The back half of a toy robot's head closes against a front half on a flat upright seam, holds a loudspeaker, and is trapped by its neck in the torso, which must carry the 4.5 N toy when a child lifts it by the head. With heights from the floor of the torso's neck socket and depths back from the seam, that socket is 16.2 mm wide up to 1.6, then 11.2 wide up to the collar's top at 3.0, and 6.1 deep; four 0.9 mm leads rise through it. The front half's outline is 46.4 wide, with a round top centred at 31, a crest on it 12 wide and 1.9 high, cheeks 0.5 proud below the ears, and ear pods reaching 26.7 from the middle at 29.7, and its 4.8 mm screw bosses, at 10.8 (12.5 either side) and at 47.6 in the middle, enter this half by 1 mm; the speaker is 28 across and 5 deep, and we need 100,000 heads a year.

Two neighbours set the layout: the front half's bosses and the torso's socket. The shell is moulded in ABS with 1.6 mm walls, and everything inside opens toward the seam. Three places are cored: a solid crest would be 3.5 mm through, a plain ring under the speaker's rim 3.3 mm thick, and plain ends on the ear pods up to 2.7 mm thick, so all three would leave sink marks on the outside of the head. The crest is hollowed 1.9 mm deeper from inside, with 1.2 mm left at its sides; 1.6 mm there would leave the mould only 0.6 mm of steel beside the top screw's post, where it now has 0.9 mm. The ring's ledge has a groove 1 mm wide, from 26.2 to 28.2 mm across, down to the shell's wall, which leaves two rings at most 1.4 mm thick. The room in each ear pod has a pocket 6 mm across in its end, reaching 25.1 mm from the head's middle, which leaves about 1.6 mm there.

The neck is half of a stub 11 mm wide on a flange 16 mm wide and 1.4 thick, both 6 mm deep. When the toy is lifted, the flange's two sides shear over 2 × 6 × 1.4 = 16.8 mm², so even the full 4.5 N gives only 0.3 MPa. A channel 7.4 wide and 4.2 deep leaves room for the leads.

The speaker drops into a ring with a 28.2 mm bore and rests its rim on a ledge 13.5 mm behind the seam, facing backward. Its rim is glued to the ledge, which is 1 mm wide inside the groove and gives the glue about 80 mm², for nothing in front keeps it from falling out of the ring. Nineteen holes of 2.4 mm let out the sound, and each is too small for a finger.

The screws enter from behind through 5 mm wells, so none shows on the face. Their heads bear 2.4 mm from the seam, and 5 mm sockets take the front bosses and align the halves.

CAD program (FreeCAD, mm):

```python
"""Head rear.

x runs across and y up from the ground under the toy, so the floor of the torso's neck socket is at y = 211; names and comments call
this height z or v. The shell is drawn with its depth h along +z from the seam, and the last step mirrors it to -z.
"""

import math
import FreeCAD as App
import Part
from FreeCAD import Vector

WALL = 1.6
LEAN = math.tan(math.radians(1))  # draft
BORE_LEAN = math.tan(math.radians(0.6))  # draft in wells and seats
SHUT_LEAN = math.tan(math.radians(3.5))  # draft of an opening's edge, beside which the mould's halves shut on each other
EDGE_R = 0.3
PLAY = 0.2  # across the front half's bosses and the speaker, in their seats
DEEP = 42  # past the top of every shell
CLEAR_D, BOSS_D, WELL_D, POST_D = 2.5, 4.8, 5, 7.2  # clearance hole, boss, well for the head, its post
SPIGOT, WELL_FLOOR = 1, 2.4  # a boss enters the well's post by 1; the screw's head bears 2.4 above the seam
HELMET_R, HELMET_LOW, HELMET_HIGH, CHIN_Z = 23.2, 234.5, 242, 214.2  # two half balls and a barrel between their centres
HELMET_PANEL, PANEL_SLOPE = [(0, 246), (14, 246), (14, 270), (0, 270)], [(0, -30), (30, -3.2)]
HELMET_GROOVE = [(13.3, 248.8), (14, 248.8), (14, 263), (13.3, 263)]
CREST, CREST_H = [(0, 258), (5.9, 258), (5.9, 270), (0, 270)], 1.9
CREST_SIDE = 1.2  # left at the sides of the crest's hollow; more would thin the mould's steel beside the top screw's post
CHEEK = [(216.9, -1), (218, 5.2), (220, 9.6), (223.5, 11.6), (227, 12.3), (232.5, 10.3), (242, 10.2), (245.5, 9.3), (248.5, 7.6), (250.9, 4.7),
         (251.1, -1)]  # z, h
EAR_Z, EAR = 240.7, [(0, 16), (10.3, 16), (9.9, 23), (8.6, 24.5), (4.5, 25.4), (3.9, 26.5), (0, 26.7)]  # radius, x
EAR_ROOM = [(0, 15), (8.6, 15), (8.3, 22.3), (7, 23.3), (3.1, 23.9), (3, 24.9), (0, 25.1)]  # with a pocket in its end
HEAD_SCREWS = [(-12.5, 221.8), (12.5, 221.8), (0, 258.6)]
SPEAKER_Z, SPEAKER_SEAT, GRILLE_D, GRILLE_RINGS = 240, 13.5, 2.4, ((0, 1), (4.2, 6), (8.4, 12))
NECK, NECK_H = [(0, 211.1), (8, 211.1), (8, 212.5), (5.5, 212.5), (5.5, 216), (0, 216)], 6  # the torso traps its flange
NECK_WAY = (7.4, 4.2)  # width and half depth of the wire way
SPEAKER_D = 28  # outside diameter
SPEAKER_RIM = 2  # width of the gasket on the rim
LEDGE_GROOVE = 1  # width of the groove that cores the ring under the rim

ORIGIN, X, Y, Z = Vector(0, 0, 0), Vector(1, 0, 0), Vector(0, 1, 0), Vector(0, 0, 1)


def polar(r, degrees, about=(0, 0)):
    return about[0] + r * math.cos(math.radians(degrees)), about[1] + r * math.sin(math.radians(degrees))


def both(half):
    """A symmetric outline from its right half."""
    return [*half, *((-u, v) for u, v in reversed(half) if u)]


def square(u0, u1, v0, v1):
    return [(u0, v0), (u1, v0), (u1, v1), (u0, v1)]


def outline(points, h=0.0, inset=0.0, r=0.0):
    """A closed wire at height h, moved in by inset; its corners are rounded by r, and keep the least radius as they move in."""
    area = sum(a[0] * b[1] - b[0] * a[1] for a, b in zip(points, [*points[1:], points[0]]))
    points = [Vector(u, v, h) for u, v in (points if area > 0 else points[::-1])]
    corners = []
    for k, p in enumerate(points):
        a = (p - points[k - 1]).normalize()
        b = (points[(k + 1) % len(points)] - p).normalize()
        if a.dot(b) < 1 - 1e-9:
            corners.append((p + Vector(-(a + b).y, (a + b).x, 0) * (inset / (1 + a.dot(b))), a, b))
    if not r:
        return Part.makePolygon([p for p, _, _ in corners] + [corners[0][0]])
    arcs = []
    for k, (p, a, b) in enumerate(corners):
        half = math.acos(a.dot(b)) / 2
        room = 0.45 * min((p - corners[k - 1][0]).Length, (p - corners[(k + 1) % len(corners)][0]).Length)
        run = min(max(r - math.copysign(1, a.cross(b).z) * inset, EDGE_R) * math.tan(half), room)
        arcs.append((p - a * run, p + (b - a).normalize() * (run * math.tan(half / 2)), p + b * run))
    edges = []
    for k, arc in enumerate(arcs):
        edges += [Part.makeLine(arcs[k - 1][2], arc[0]), Part.Arc(*arc).toShape()]
    return Part.Wire(edges)


def prism(points, h0, h1, inset=0.0, r=0.0, lean=LEAN, true_at=0.0):
    """An outline raised from h0 to h1 with draft; it has its sizes at the height true_at."""
    return Part.makeLoft([outline(points, h, inset + lean * (h - true_at), r) for h in (h0, h1)], True, True)


def pin(at, d, h0, h1, lean=0.0):
    """A round pin, d across at h0; it narrows upward by lean."""
    base = Vector(at[0], at[1], h0)
    if lean:
        return Part.makeCone(d / 2, d / 2 - lean * (h1 - h0), h1 - h0, base)
    return Part.makeCylinder(d / 2, h1 - h0, base)


def bore(at, d, mouth, floor):
    """A cored hole, d across at its mouth, with draft toward its floor."""
    return pin(at, d + 6 * BORE_LEAN, mouth - 3, floor, BORE_LEAN)


def above(solid):
    return solid.common(Part.makeBox(120, 120, 60, Vector(-60, 180, 0)))


def pair(solid):
    return [solid, solid.mirror(ORIGIN, X)]


def turned(face):
    """A face right of the v axis turned about it, with its own seam underneath."""
    return face.rotated(ORIGIN, Y, 90).revolve(ORIGIN, Y, 360)


def spun(profile, r=0.0):
    """A profile (radius, place) turned about the v axis."""
    right = Part.makeBox(50, 100, 2, Vector(0, -50, -1))
    return turned(Part.Face(outline(both(profile), r=r)).common(right).Faces[0])


def relief(points, face, true_at, r=0.0):
    """What stands on a curved face inside an outline, up to the body face."""
    return prism(points, 0, DEEP, r=r, true_at=true_at).common(face)


def helmet(grow=0.0):
    r = HELMET_R + grow
    low, high = Vector(0, HELMET_LOW, 0), Vector(0, HELMET_HIGH, 0)
    slant = r / math.sqrt(2)
    profile = Part.Wire([Part.Arc(low - Y * r, low + Vector(slant, -slant, 0), low + X * r).toShape(),
                         Part.makeLine(low + X * r, high + X * r),
                         Part.Arc(high + X * r, high + Vector(slant, slant, 0), high + Y * r).toShape(),
                         Part.makeLine(high + Y * r, low - Y * r)])
    return turned(Part.Face(profile)).translated(Vector(0, 0, -0.5))


def helmet_panel(grow):
    """The helmet's upper ball, grown, between two cones that slope down to the sides."""
    r = HELMET_R + grow
    tip, end = [Vector(u, v, 0) for u, v in PANEL_SLOPE]
    way = (end - tip).normalize()
    along = tip.dot(way)
    rim = tip + way * (math.sqrt(r ** 2 - tip.dot(tip) + along ** 2) - along)  # where the slope leaves the ball
    far_rim, far_tip = Vector(rim.x, -rim.y, 0), Vector(tip.x, -tip.y, 0)
    profile = Part.Wire([Part.makeLine(tip, rim),
                         Part.Arc(rim, X * r, far_rim).toShape(),
                         Part.makeLine(far_rim, far_tip),
                         Part.makeLine(far_tip, tip)])
    return turned(Part.Face(profile)).rotated(ORIGIN, Z, -90).translated(Vector(0, HELMET_HIGH, -0.5))


def ear(profile):
    return above(spun(profile, r=0.5).rotated(ORIGIN, Z, -90).translated(Vector(0, EAR_Z, -0.3)))


# outer bodies and reliefs
chin = square(-30, 30, CHIN_Z, 280)
skin = [relief(chin, helmet(), 0), relief(both(HELMET_PANEL), helmet_panel(0.45), 10), relief(both(CREST), helmet(CREST_H), 10, r=0.6)]
cheeks = Part.Face(Part.makePolygon([Vector(-DEEP, v, h) for v, h in [*CHEEK, CHEEK[0]]])).extrude(Vector(2 * DEEP, 0, 0))
skin += [above(cheeks.common(helmet(0.5))), *pair(ear(EAR))]
skin.append(prism(both(NECK), 0, NECK_H, r=0.4))

# wells, windows and grooves, open to the outside
dents = pair(prism(HELMET_GROOVE, 0, DEEP, lean=-BORE_LEAN, true_at=6).cut(helmet(-0.3)))

# what is hollowed out from the seam
room = [prism(chin, -0.3, DEEP, WALL).common(helmet(-WALL)), *pair(ear(EAR_ROOM))]

# openings and bores, open toward the seam
notch = prism(square(-NECK_WAY[0] / 2, NECK_WAY[0] / 2, NECK[0][1] - 2, CHIN_Z + 4), -1, NECK_WAY[1], r=1, lean=SHUT_LEAN)

# ribs and bosses that stand in the room
ribs = []
for at in HEAD_SCREWS:
    ribs.append(pin(at, POST_D, -2, DEEP, -BORE_LEAN).cut(pin(at, BOSS_D + PLAY, -3, SPIGOT)))
    dents.append(pin(at, WELL_D, WELL_FLOOR, DEEP, -BORE_LEAN).fuse(pin(at, CLEAR_D, SPIGOT - 0.3, WELL_FLOOR)))

at = (0, SPEAKER_Z)  # the speaker's seat, its rim and its grille
ring = pin(at, SPEAKER_D + 2.6, SPEAKER_SEAT - 1.5, DEEP, -LEAN).cut(bore(at, SPEAKER_D + PLAY, SPEAKER_SEAT, DEEP))
ledge = pin(at, SPEAKER_D + PLAY - 2 * LEDGE_GROOVE, SPEAKER_SEAT, DEEP, -BORE_LEAN)  # the groove lies between it and the ring
ribs += [ring, ledge.cut(pin(at, SPEAKER_D - 2 * SPEAKER_RIM + 0.6, 0, DEEP, LEAN))]
# the crest's hollow
room.append(prism(both(CREST), -0.3, DEEP, CREST_SIDE, true_at=10).common(helmet(CREST_H - WALL)))
dents += [pin(polar(r, 360 / count * k, at), GRILLE_D, 17, 30) for r, count in GRILLE_RINGS for k in range(count)]

# the shell: its skin, less its dents and its hollow
hollow = room[0].multiFuse(room[1:]).removeSplitter().cut(ribs).fuse(notch).removeSplitter()
shell = skin[0].multiFuse(skin[1:]).removeSplitter().cut(dents).cut(hollow).removeSplitter()

result = shell.mirror(ORIGIN, Z)
Part.show(result)
```
